- Job: hold one side of a crane-type rail's foot down on its support, and let a fitter push the rail sideways until it is straight.
- Datum: rail centre line, top of the support plate.
- Rail foot: edge at 57 mm; its toe is 12 mm high and flat on top from 42 to 57 mm.
- Support plate: reaches out to 95 mm and is 70 mm long along the rail. It has two tapped M10 holes at 68 mm, 17 mm either side of the middle. A second clamp of the same kind stands opposite, on the rail's other side.
- A striker passes overhead: 32 mm above the plate up to 52 mm out, rising to 40 mm from 60 mm out. Bolt heads must clear it too.
- Worst load, from a jammed machine: 6.5 kN lifting the toe and 6.3 kN pushing the rail sideways.
- Workshop floor, with slag and dust.
- 1,440 a year.

The clamp has to press on the toe without tipping, so it is a small bridge. Its nose covers 12 mm of the toe, its heel stands on the plate, and two M10 bolts pull between them. With the bolts at 68 mm, the toe's contact centred at 51 and the heel's at 89, the toe gets 21/38 = 55% of the bolt force. Holding 6.5 kN therefore takes 11.8 kN from the pair.

The sideways push asks for more. Friction under the rail and both clamps' heels has to hold it, as the bolts have play in their holes. At a coefficient of 0.15 that takes 6.3 / (2 × 0.15) = 21 kN from each pair. Each bolt is therefore tightened to 30 N m, about 15 kN, which still leaves 10.5 kN if 30% is lost to scatter.

It is sawn from S235 flat, 50 × 60 × 29 mm, with one straight 12 mm relief from nose to heel. That leaves 17 mm over the toe. With the bolts tightened to 30 kN a pair, the toe gets 16.6 kN, and bending at their holes is 16,600 × 17 / (38 × 17² / 6) = 154 MPa. S235 this thick yields at 225 MPa. The usual 48 N m for an M10 bolt of class 8.8 would pass that, at 246 MPa, so the fitter needs a torque wrench set to 30 N m.

A tapped M8 hole through the 12 mm heel takes the screw that pushes on the rail's edge. It passes between the bolts. The top lies 3 mm below the striker's lowest part, and a 6.4 mm bolt head still clears the higher part. Zinc plating keeps the threads free.

The model, in build123d:

```python
"""Rail clamp. A bridge from its heel to the rail's toe: the bolts pull between them, and over half of their preload bears on the rail.
Heights are measured from the floor: the support plate's top lies at 115."""

from build123d import *

CLEAR = {3: 3.4, 4: 4.5, 5: 5.5, 6: 6.6, 8: 9, 10: 11, 12: 13.5}
RAIL_Z = 115
RAIL_TOE = 12
CLAMP_BOLTS, ADJUSTER = [(68, -17), (68, 17)], (0, 122.5)
CLAMP_X, CLAMP_HEEL, CLAMP_W, CLAMP_TOP = (45, 95), 83, 60, 144
UP = (0, 0, 1)
RIGHT = (1, 0, 0)
BACK = (0, 1, 0)
CUT = Mode.SUBTRACT
HANGING = (Align.CENTER, Align.CENTER, Align.MAX)


def spots(way, level, points):
    """Places on the face that looks toward way at that level; points give the other two coordinates."""
    k = [abs(v) for v in way].index(1)
    return [Plane((*p[:k], level, *p[k:]), x_dir=BACK if k == 0 else RIGHT, z_dir=way).location for p in points]


def block(xs, ys, zs, mode=Mode.ADD):
    with Locations((min(xs), min(ys), min(zs))):
        Box(abs(xs[1] - xs[0]), abs(ys[1] - ys[0]), abs(zs[1] - zs[0]), align=Align.MIN, mode=mode)


def about(size, middle=0):
    return middle - size / 2, middle + size / 2


def holes(places, d, depth):
    with Locations(*places):
        Cylinder(d / 2, depth, align=HANGING, mode=CUT)


with BuildPart() as p:
    block(CLAMP_X, about(CLAMP_W), (RAIL_Z, CLAMP_TOP))
    block((CLAMP_X[0], CLAMP_HEEL), about(CLAMP_W), (RAIL_Z, RAIL_Z + RAIL_TOE), CUT)
    holes(spots(UP, CLAMP_TOP, CLAMP_BOLTS), CLEAR[10], CLAMP_TOP - RAIL_Z)
    holes(spots(RIGHT, CLAMP_X[1], [ADJUSTER]), 8, CLAMP_X[1] - CLAMP_HEEL)

result = p.part
```
